- Job: the flat rear cover of a servo motor's encoder housing, taken off to reach the encoder.
- Datum: motor axis; x across, y up.
- Housing rim: an octagon 74 across with 37 mm flats, plus a crown 37 wide that rises to y = 59 with R10 corners. The wall is 3.5 thick.
- Screws: M3 pan heads at (0, 54.5), (±27, 21.7) and (±18, −31).
- Between plate and rim lies a 1 mm rubber sheet that covers the whole opening, to be squeezed to 0.8 all round.
- A label of 25 × 36 is stuck on the outside, centred at (0, 2).
- Room behind the housing: 10 mm, screw heads included.
- IP67, oil mist, case over 100 °C.
- 12,000 a year.

The plate has to press a rubber sheet evenly between screws that stand up to 53 mm apart, so stiffness decides. Steel is about three times as stiff as aluminium at the same thickness. I take 2 mm of DC01. With the 2.4 mm screw heads and the squeezed rubber it adds 5.2 mm behind the housing.

A flat piece in this number is a press job: pierced first, then blanked to the rim's outline. The outline matches the rim, so no edge stands out to catch. Tumbling takes off the burr that would cut the rubber, and paint keeps rust away.

The screw holes are 3.4, which lets all five M3 screws find their threads. The plate has no other holes. Behind an empty one, 1 mm of bare rubber would be all that keeps oil and water from the encoder, and a chip or a screwdriver's tip goes through it. Near the edge, as at (33, 17), a 3 mm hole would also take 1.3 mm of the 3.5 mm on which the rim seals. The middle stays flat for the label.

The model, in build123d:

```python
"""End plate."""

import math
from build123d import *

CLEAR = {2.5: 2.7, 3: 3.4, 4: 4.5, 5: 5.5}
OCTAGON, OCTAGON_FLAT, CROWN_W, CROWN_TOP, CROWN_R = 37, 18.5, 37, 59, 10
END_T = 2
END_SCREWS = [(0, 54.5), (-27, 21.7), (27, 21.7), (-18, -31), (18, -31)]


def lean(depth, degrees):
    return depth * math.tan(math.radians(degrees))


def outline(corners):
    """A flat face through (x, y) corners; a third number rounds that corner."""
    with BuildSketch() as flat:
        Polygon(*[c[:2] for c in corners], align=None)
        for radius in sorted({c[2] for c in corners if len(c) > 2}):
            fillet([v for v in flat.vertices() if any(c[2:] == (radius,) and math.dist(c[:2], (v.X, v.Y)) < 1e-6 for c in corners)], radius)
    return flat.sketch


def discs(spots, d):
    with BuildSketch() as flat:
        with Locations(*spots):
            Circle(d / 2)
    return flat.sketch


def end_outline(grow=0, inside=False):
    """The encoder cover: an octagon with a crown for the harness."""
    a, b, w, top = OCTAGON + grow, OCTAGON_FLAT + lean(grow, 22.5), CROWN_W / 2 + grow, CROWN_TOP + grow
    r = 3 if inside else 1.5
    side = [(b, -a, r), (a, -b, r), (a, b, r), (w, a + b - w, 1), (w, top, CROWN_R + grow)]
    return side + [(-x, y, radius) for x, y, radius in reversed(side)]


with BuildPart() as plate:
    extrude(outline(end_outline()), END_T)
    extrude(discs(END_SCREWS, CLEAR[3]), END_T, mode=Mode.SUBTRACT)

result = plate.part
```
